Under a farm drone's nose a height radar of 110 g has to sit level on a cross bar. Please design the piece between them, 3,000 a year.

Datum: the middle of the bar, on the plane of its two clamps' flat tops; x aft, y across. Each clamp top spans x ±22, and y from 14 to 38 on its side. It has M4 threads at x ±18, y ±26. The radar has a 3 mm tab that rests on your piece from x = -42 to -25, with M4 clearance holes at x = -32, y ±12, screwed from above. The radar's body begins at x = -40 and hangs lower than the tab, so stay behind that line. Its weight acts at about x = -77. It works in spray and vibration.

The load is small: 1.1 N acts 59 mm ahead of the front clamp screws, 0.06 N m for each g. A flat plate carries that easily. On a section 76 mm wide and 2.5 mm thick it is under 1 MPa per g.

I laser-cut it from 5052-H32 sheet and anodise it against the spray. It measures 64 x 76 mm. The front edge at x = -39 stops 1 mm short of the radar's body, the sides end flush with the clamps, and the back runs 3 mm past them.

Four 4.5 mm holes take the clamp screws. The radar is screwed from above with nobody able to hold a nut below, so its two places are 5.4 mm holes for pressed-in M4 nuts.

The part in CadQuery (millimetres):

```python
"""Front shelf."""

import cadquery as cq

DECK_T = 2.5
CLINCH_HOLE = {3: 4.2, 4: 5.4}
CLEAR = {3: 3.4, 4: 4.5, 5: 5.5, 6: 6.6, 8: 9}  # ISO 273 medium
SADDLE_Y = 26
SADDLE_SCREW_X = 18

SADDLE_SCREWS = [(x, y) for y in (-SADDLE_Y, SADDLE_Y) for x in (-SADDLE_SCREW_X, SADDLE_SCREW_X)]
HEIGHT_RADAR_SCREWS = [(-32, -12), (-32, 12)]

result = (
    cq.Workplane("XY")
    .box(64, 76, DECK_T, centered=(True, True, False))
    .translate((-7, 0, 0))
    .edges("|Z")
    .fillet(4)
    .cut(cq.Workplane("XY").pushPoints(SADDLE_SCREWS).circle(CLEAR[4] / 2).extrude(DECK_T))
    .cut(cq.Workplane("XY").pushPoints(HEIGHT_RADAR_SCREWS).circle(CLINCH_HOLE[4] / 2).extrude(DECK_T))
)
```
